Design the liquid tank of a spraying drone. It also carries the batteries and the pump.

Datum: the machine's centre, z from the ground, nose toward -y.
- Holds 10 litres; the filler's cap is vented.
- Hangs on four tabs, top faces at z = 279.5, with M4 screws from below at x = ±135, y = ±55. The tabs have slots for moulding error.
- Rails at x = ±177, 16 mm across; the frame is above z = 476. The floor may not lie below z = 140.
- On top: a battery tray, 160 x 238 mm, M4 at x = ±45, y = ±109. The packs slide out toward the tail. Two 20 mm straps pass under the tray at y = ±50.
- Underneath: a pump plate, M4 at x = ±42, y = 28 and 112.
- Weld-on necks: a filler at the nose (89 mm opening, 108 mm flange) and a sump at y = -85 (40 mm, 56 mm).
- Load: 10 kg of liquid and 4 kg of packs, at 2.3 g.
- Pesticides, sun.
- 300 a year.

At 300 a year, rotational moulding gives a closed hollow body from a cheap tool, and HDPE stands the chemicals. Plain HDPE turns brittle in the sun, so the tank must be moulded from a UV-stabilised grade. The wall is 3 mm. The process wants generous edges, so the main ones have a 12 mm radius.

The body is 310 mm wide and about 434 mm long, from z = 148 to about 332 over the necks' seats, and clears the rails by 14 mm. I estimate 11 litres to the brim, to be measured.

A trough 180 mm wide, open to the tail, takes the tray. Two channels 6 mm deep lead the straps under it. Notches in the flanks give the tabs a ledge to carry. Each screw place has a moulded pocket, 7 mm wide and 10.5 mm deep, for a threaded insert, so no screw pierces the wall. Four further pockets are spare.

The necks sit on low raised seats. The filler's leans 18° toward the nose, where a can reaches it in front of the packs. A domed hollow under the nose serves as a hand hold.

The part in build123d (millimetres):

```python
"""Tank."""

import functools
import math
from build123d import *

CUT = Mode.SUBTRACT
UP = (Align.CENTER, Align.CENTER, Align.MIN)
SIDES = (1, -1)
CORNERS = ((1, 1), (-1, 1), (-1, -1), (1, -1))
ARM_Z = 505
LOWER_T = 3
CLAMP_BELOW = 26
DECK_Z = ARM_Z - CLAMP_BELOW
BELLY_Z = DECK_Z - LOWER_T
SPLIT = 0.5  # half the gap of a split clamp
SKID_SPLAY = 22
HIP_X = 104
SOCKET_DROP = 15
HIP_Z = BELLY_Z - SOCKET_DROP
RAIL_Z = 280
RAIL_DROP = (HIP_Z - RAIL_Z) / math.cos(math.radians(SKID_SPLAY))
RAIL_X = HIP_X + RAIL_DROP * math.sin(math.radians(SKID_SPLAY))
CLIP_Y = 55
CLIP_REACH = 42
TANK_EDGE_R, TANK_WALL = 12, 3
TANK_BELT_Z = 284
TANK_ROWS = (
    (162, 52, 125, 44, 132, 46),
    (245, 138, 225, 60, 148, 90),
    (TANK_BELT_Z, 143, 255, 52, 155, 93),
    (309, 136, 178, 84, 148, 89),
)
TANK_TAPERS = (1.8, 1.5)  # length over width of the cut corners, nose and tail
TANK_FLOOR_Z = TANK_ROWS[0][0] - TANK_EDGE_R
TROUGH_Z, TROUGH_HALF, TROUGH_FRONT = 286, 90, -128
SCOOP_R, SCOOP_AT = 47, (0, -240, 219)
FILLER_TILT, FILLER_AT = 18, (0, -202, 314)
FILLER_D, FILLER_H, FILLER_NECK_L, FILLER_BORE = 100, 18, 17.5, 85  # M100 x 3
SUMP_Y, SUMP_D, SUMP_H, SUMP_NECK_L, SUMP_BORE = -85, 48, 21, 19, 36  # M48 x 3
NECK_PILOT_WALL = 2
NECK_FLANGE = 4
STEP_W, STEP_FRONT, STEP_Z = 92, -172, 164  # the pad for a height sensor under the nose
FLANK_GROOVE, FLANK_GROOVE_R, FLANK_GROOVE_DEPTH = ((0.15, 35), (0.75, -5)), 14, 3.5  # its ends: share of the way up the flank, y
CHANNEL_HALF, CHANNEL_R, CHANNEL_DEPTH = 66, 30, 6  # lead the straps under the tray
INSERT_D = 7
INSERT_FLANGE = 2
INSERT_POCKET = 10.5
SPARE_INSERTS = [(s * x, y, z) for x, y, z in ((29, STEP_FRONT + 17, STEP_Z), (42, -25, TANK_FLOOR_Z)) for s in SIDES]
LEDGE_Z = RAIL_Z - SPLIT + INSERT_FLANGE
CLIP_INSERTS = [(sx * (RAIL_X - CLIP_REACH), sy * CLIP_Y) for sx, sy in CORNERS]
PUMP_Y = 70
PUMP_PLATE_HOLES = [(sx * 42, sy * 42) for sx, sy in CORNERS]
PACK_STOP_X = 45
PACK_STOP_Y = 109
TRAY_HOLES = [(sx * PACK_STOP_X, sy * PACK_STOP_Y) for sx, sy in CORNERS]
STRAP_Y = 50


def tan(angle):
    return math.tan(math.radians(angle))


def plan_corners(half, nose, nose_half, tail, tail_half, tapers=(1, 1)):
    """An oblong with cut corners, anticlockwise from the nose."""
    right = [(nose_half, -nose), (half, (half - nose_half) * tapers[0] - nose), (half, tail - (half - tail_half) * tapers[1]), (tail_half, tail)]
    return right + [(-x, y) for x, y in reversed(right)]


def barrel(diameter, start, end, end_diameter=None, mode=Mode.ADD):
    """A cylinder or cone between two points, in the part that is being built."""
    way = Vector(end) - Vector(start)
    with Locations(Plane(start, z_dir=way)):
        if end_diameter is None:
            Cylinder(diameter / 2, way.length, align=UP, mode=mode)
        else:
            Cone(diameter / 2, end_diameter / 2, way.length, align=UP, mode=mode)


FILLER = Pos(FILLER_AT) * Rot(FILLER_TILT, 0, 0) * Pos(0, 0, FILLER_H)  # the lip of each neck, z outward
SUMP = Pos(0, SUMP_Y, TANK_FLOOR_Z - SUMP_H) * Rot(180, 0, 0)
FLIP = Rot(180, 0, 0)
INSERTS = [
    *[Pos(x, y, LEDGE_Z) * FLIP for x, y in CLIP_INSERTS],
    *[Pos(x, PUMP_Y + y, TANK_FLOOR_Z) * FLIP for x, y in PUMP_PLATE_HOLES],
    *[Pos(x, y, TROUGH_Z) for x, y in TRAY_HOLES],
    *[Pos(at) * FLIP for at in SPARE_INSERTS],
]


def recess(width, length, depth, radius, grow):
    """A drafted hollow with round corners that opens upward from z = 0, made larger all round by grow."""
    with BuildPart() as hollow:
        with BuildSketch(Plane.XY.offset(-grow)):
            Rectangle(width + 2 * grow, length + 2 * grow)
        extrude(amount=depth, taper=-3)
        fillet(hollow.edges().filter_by(lambda e: e.center().Z < depth - grow - 1), radius + grow)
    return hollow.part


def scoop(radius):
    """A hand hold: a dome that widens downward."""
    with BuildPart() as hollow:
        with BuildSketch(Plane.XZ.rotated((0, 0, -90))):
            with BuildLine():
                dome = CenterArc((0, 0), radius, 10, 80)
                foot = dome @ 0 + (80 * tan(10), -80)
                Polyline(dome @ 0, foot, (0, foot.Y), dome @ 1)
            make_face()
        revolve()
    return hollow.part


def groove(start, end, radius):
    """A round bar with ball ends."""
    way = Vector(end) - Vector(start)
    with BuildPart() as bar:
        with BuildSketch(Plane.XZ):
            SlotCenterToCenter(way.length, 2 * radius)
            split(bisect_by=Plane.ZX)
        revolve(axis=Axis.X)
    return Plane(Vector(start) + way / 2, x_dir=way, z_dir=way.cross(Vector(0, 0, 1)).cross(way)) * bar.part


def strap_channel(radius):
    with BuildPart() as channel:
        add(groove((-CHANNEL_HALF, 0, 0), (CHANNEL_HALF, 0, 0), radius))
        Box(2 * (TROUGH_HALF - 3), 3 * radius, 3 * radius, mode=Mode.INTERSECT)
    return channel.part


def over_flank(side, share, y, height):
    """A point at a height over the lowest facet of the tank's side."""
    low, high = (Vector(side * half, y, z) for z, half, *_ in TANK_ROWS[:2])
    return low + (high - low) * share + Vector(0, side, 0).cross(high - low).normalized() * (TANK_EDGE_R + height)


def neck_seat(thread_d, neck_l, wall):
    """The low cone that a neck's flange is welded to."""
    top = thread_d + 2 * NECK_FLANGE + 2 - 2 * wall * tan(30)
    with BuildPart() as seat:
        barrel(top, (0, 0, -neck_l - wall), (0, 0, -neck_l - wall - 17), top + 34 * tan(30))
    return seat.part


def insert_boss(wall):
    with BuildPart() as boss:
        barrel(INSERT_D + 2 * wall, (0, 0, 0), (0, 0, -INSERT_POCKET - wall))
        if wall:
            fillet(boss.edges().sort_by(Axis.Z)[0], wall)
    return boss.part


@functools.cache
def tank_body(wall=0):
    """The tank's outside, or with a wall the room inside it."""
    trough = Pos(0, TROUGH_FRONT + 200, TROUGH_Z) * recess(2 * TROUGH_HALF, 400, 60, 7, wall)  # the packs slide in from the tail
    ledges = [Pos(x + math.copysign(16, x), y, LEDGE_Z) * FLIP * recess(60, 32, 110, 6, wall) for x, y in CLIP_INSERTS]
    hand_hold = Pos(SCOOP_AT) * scoop(SCOOP_R + wall)
    flanks = [groove(*[over_flank(s, *end, FLANK_GROOVE_R - FLANK_GROOVE_DEPTH) for end in FLANK_GROOVE], FLANK_GROOVE_R + wall) for s in SIDES]
    channels = [Pos(0, s * STRAP_Y, TROUGH_Z + CHANNEL_R - CHANNEL_DEPTH) * strap_channel(CHANNEL_R + wall) for s in SIDES]
    step = Pos(0, STEP_FRONT + 25, STEP_Z) * recess(STEP_W, 50, 40, 7, -wall)
    with BuildPart() as body:
        ConvexPolyhedron([(x, y, z) for z, *sizes in TANK_ROWS for x, y in plan_corners(*sizes, TANK_TAPERS)])
        offset(amount=TANK_EDGE_R - wall, kind=Kind.ARC)
        for hollow, blend in ((trough, 6), *[(hollow, 6) for hollow in ledges + flanks + channels], (hand_hold, TANK_EDGE_R)):
            add(hollow, mode=CUT)
            fillet(body.edges(Select.NEW), blend - wall)
        add(step)
        fillet(body.edges(Select.NEW), 4 + wall)
        add(FILLER * neck_seat(FILLER_D, FILLER_NECK_L, wall))
        add(SUMP * neck_seat(SUMP_D, SUMP_NECK_L, wall))
        with Locations(*INSERTS):
            add(insert_boss(wall), mode=CUT)
    return body.part


TANK_OPENINGS = [(lip * Pos(0, 0, -length), bore + 2 * NECK_PILOT_WALL) for lip, length, bore in ((FILLER, FILLER_NECK_L, FILLER_BORE), (SUMP, SUMP_NECK_L, SUMP_BORE))]

with BuildPart() as tank:
    add(tank_body())
    add(tank_body(TANK_WALL), mode=CUT)
    for seat, diameter in TANK_OPENINGS:
        with Locations(seat):
            Cylinder(diameter / 2, 4 * TANK_WALL, mode=CUT)

result = tank.part
```
